Between the wheels of a service robot lies a drum with battery and electronics. You have its front half, 40 a year. It keeps hands and dust out, and it is in full view, so no screws should show from the front.

The datum is the wheel axis at the drum's middle. Two round metal end panels, 220.4 mm in diameter, stand from 96 to 99 mm out on each side. The wheels start turning at 104 mm. A rear half meets this one at the upright plane through the axis.

The robot's shin, 152 mm wide and 94 mm deep, comes out of the drum and swings about the axis from upright to 65 degrees forward. A curved shutter of 109 mm radius moves with it, under your part.

The end panels set the shape: a half drum of 226 mm outside diameter and 204 mm length with a 2.5 mm wall. It fits round the panels with 0.3 mm of play, and 9 mm flanges close over their edges. The ends stay 2 mm from the wheels, and the skin 1.5 mm from the shutter.

The slot is 154 mm wide, 1 mm more than the shin on each side. It runs down to 28 mm below the axis. At 65 degrees the shin's front edge comes down almost level with the axis, and so stays 27 mm from the slot's end; a finger needs 25 mm. A slot that ended 3 mm below the axis would miss the shin too, but by only about 2.5 mm, and that is a finger trap: the slot's end stands 4 mm proud of the shutter, and the shin closes on it with several hundred newtons. The shutter's designer is asked to carry it 13 degrees further round at the front, to 108 degrees from the shin's middle line. With the shin upright it then ends 34 mm below the axis, and keeps the longer slot shut. Your part must not be fitted before that is done: a shutter that ends at 95 degrees leaves 18.5 mm of the slot open, and its edge would shear a finger there as the shin leans forward.

Four posts, 88 mm out and 98 mm above and below the axis, reach back to the joint. Their blind 2.7 mm holes take tapping screws from the rear half, so nothing shows in front. The rims stop 0.3 mm short of the joint plane, so the posts meet first and the seam stays even.

Sintered PA12 gives flanges and posts without a mould; paint gives the finish.

The part in CadQuery (millimetres):

```python
"""Drum front cover."""

import cadquery as cq

WALL, SEAM = 2.5, 0.6
DRUM_D = 226
DRUM_X = 102
SHIN_W = 152
DRUM_POSTS = (88, 98)


def drum_body(less=0):
    return cq.Workplane("YZ").circle(DRUM_D / 2 - less).extrude(DRUM_X - less, both=True)


def posts(d, depth):
    """Cylinders at the screw posts, from the middle plane toward the front."""
    x, z = DRUM_POSTS
    return cq.Workplane("XZ").rarray(2 * x, 2 * z, 2, 2).circle(d / 2).extrude(depth)


# the slot leaves room for a finger below the lowered shin
slot = (
    cq.Workplane("XY")
    .box(SHIN_W + 2, DRUM_D, DRUM_D, centered=(True, False, False))
    .translate((0, -DRUM_D, -28))
)
rear = (
    cq.Workplane("XY")
    .box(2 * DRUM_D, DRUM_D, 2 * DRUM_D, centered=(True, False, True))
    .translate((0, -SEAM / 2, 0))
)

result = (
    drum_body()
    .cut(drum_body(WALL))
    .cut(cq.Workplane("YZ").circle(DRUM_D / 2 - 9).extrude(2 * DRUM_X, both=True))
    .cut(slot)
    .cut(rear)
    .union(posts(9, 220).intersect(drum_body(1)))
    .cut(posts(2.7, 16))
)
```
